The robot's arm should lift off its deck in a minute, by hand. What's missing is the piece between the arm's gearbox and the deck.

Origin on the deck's centre, y to the rear; the arm reaches toward -y. The deck is clear acrylic, 381 mm across, with M5 threads for hand-turned screws (heads 20 mm across) at (±40, -158) and (0, 82). The gearbox stands on two blocks, 46 x 26 mm, centred at y = -150 and 20, each with M4 threads at x = ±10. Its side plates reach x = ±27 and rest at the same level as the blocks, from y = -187 to 66. A switch panel's edge runs across the deck from (-104, 33) to (-33, 104).

At full reach, arm and load weigh 37 N, centred 730 mm ahead of the origin. The deck mustn't be scratched or point-loaded. One a year.

Acrylic dislikes point loads, so the gearbox gets a broad, flat foot: 5 mm 6061 aluminium, laser-cut, 96 mm wide and 281 mm long, from y = -187 to 94.

It reaches as far forward as the gearbox because the arm tips it about that edge. 37 N acting 543 mm beyond it makes 20 N m, and the rear screw, 269 mm behind, holds that with about 75 N.

The four M4 screws into the blocks are countersunk from below, so the underside lies flat on the deck. A sharp laser-cut edge would scratch the acrylic whenever the arm is set down or lifted off, so after cutting the lower edges are broken by 0.5 mm all round, and the holes deburred. The M5 holes are 5.5 mm, which lets all three hand screws find their threads.

All corners are cut off by 20 mm. A square front corner would hang over the round deck's edge, and a square rear one would run into the switch panel.

The part in CadQuery (millimetres):

```python
"""Mounting plate."""

import cadquery as cq

CLEAR = {2: 2.4, 3: 3.4, 4: 4.5, 5: 5.5}
SINK = 2.24  # head of an ISO 10642 screw over its thread
MOUNT_T, MOUNT_W, MOUNT_FRONT, MOUNT_REAR, MOUNT_CORNER = 5, 96, -187, 94, 20
MOUNT_BREAK = 0.5  # off the lower edges, which would scratch the acrylic
THUMB_SCREWS = [(-40, -158), (40, -158), (0, 82)]
BLOCKS_Y = (-150, 20)
BLOCK_FOOT_HOLE = 10

BLOCK_FEET = [(side * BLOCK_FOOT_HOLE, y) for y in BLOCKS_Y for side in (-1, 1)]

plate = (
    cq.Workplane("XY")
    .center(0, (MOUNT_FRONT + MOUNT_REAR) / 2)
    .rect(MOUNT_W, MOUNT_REAR - MOUNT_FRONT)
    .extrude(MOUNT_T)
    .edges("|Z")
    .chamfer(MOUNT_CORNER)
    .faces("<Z")
    .edges()
    .chamfer(MOUNT_BREAK)
    .faces(">Z")
    .workplane(origin=(0, 0, 0))
    .pushPoints(THUMB_SCREWS)
    .hole(CLEAR[5])
    # seen from below, y runs the other way
    .faces("<Z")
    .workplane(origin=(0, 0, 0))
    .pushPoints([(x, -y) for x, y in BLOCK_FEET])
    .cskHole(CLEAR[4], SINK * 4, 90)
)

result = plate
```
